In a driven tool holder, the gear shaft on the swivel axis ends at the outer face of a steel arm. This part closes the arm there and supports the shaft's outer bearing.

Measured outward from the arm's face:
- The arm has a 45 mm bore and six M2.5 threads evenly spaced on a 25 mm radius.
- The bearing is 20 x 42 x 8 and stands from −3.3 to 4.7. A shim of about 0.3 mm behind its outer ring sets the gear mesh.
- The shaft's end screw turns with it and reaches 4.4.
- The gears push the shaft outward with up to 850 N.
- Gear grease must stay in, and coolant splash must stay out.
- The cover may stand out 8 mm at most, and the arm's face is rounded to a 28.25 mm radius.
- It comes off for setting the mesh.
- 300 a year are wanted.

The bearing straddles the arm's face, so the cover is a cup with a spigot. It is turned from C45 and blackened; nothing runs on its surface, so it needs no hardening.

The spigot is 44.98 mm across and centres the cup in the arm's bore. Inside, a 42 mm seat runs to 5.0, room for the bearing and its 0.3 mm shim. The floor beyond is 1.5 mm thick, and the cover stands out 6.5 mm.

The wall between seat and spigot is only 1.5 mm. I therefore use a thin 1 mm O-ring in a groove 0.75 mm deep, which leaves 0.75 mm beneath it.

The flange is 56 mm across, inside the arm's rounded end. Six sunk M2.5 screws share the thrust, about 140 N each.

The part in CadQuery (millimetres):

```python
"""Cover. z points outward along the shaft; the arm's face lies at z = 59 (BACK)."""

import cadquery as cq

SLIP = 0.02
GAP = 0.2  # chamfer on the flange's outer rim
LEAD = 1
CLEARANCE = {2.5: 2.9, 3: 3.4, 4: 4.5, 5: 5.5, 6: 6.6}
THIN_W = 1.5
THIN_DEPTH = 0.75
BACK = 59
B16004 = (20, 42, 8)
OUTER_BRG = 55.7
COVER_SHIM = 0.3
CROWN_ROOM = 45
COVER_D = 56
COVER_TOP = 65.5
COVER_R = 25
COVER_CBORE = 4.8
COVER_SEAT = 62.8

COVER_FLOOR, COVER_GLAND = OUTER_BRG + B16004[2] + COVER_SHIM, BACK - LEAD - THIN_W

spigot = (
    cq.Workplane("XY", origin=(0, 0, OUTER_BRG))
    .circle((CROWN_ROOM - SLIP) / 2)
    .extrude(BACK - OUTER_BRG)
)
seat = (
    cq.Workplane("XY", origin=(0, 0, OUTER_BRG))
    .circle(B16004[1] / 2)
    .extrude(COVER_FLOOR - OUTER_BRG)
)
gland = (
    cq.Workplane("XY", origin=(0, 0, COVER_GLAND))
    .circle(CROWN_ROOM / 2)
    .circle(CROWN_ROOM / 2 - THIN_DEPTH)
    .extrude(THIN_W)
)

cover = (
    cq.Workplane("XY", origin=(0, 0, BACK))
    .circle(COVER_D / 2)
    .extrude(COVER_TOP - BACK)
    .faces(">Z")
    .edges()
    .chamfer(GAP)
    .union(spigot)
    .cut(seat)
    .cut(gland)
    .faces(">Z")
    .workplane(origin=(0, 0, COVER_TOP))
    .polarArray(COVER_R, 0, 360, 6)
    .cboreHole(CLEARANCE[2.5], COVER_CBORE, COVER_TOP - COVER_SEAT)
)

result = cover
```
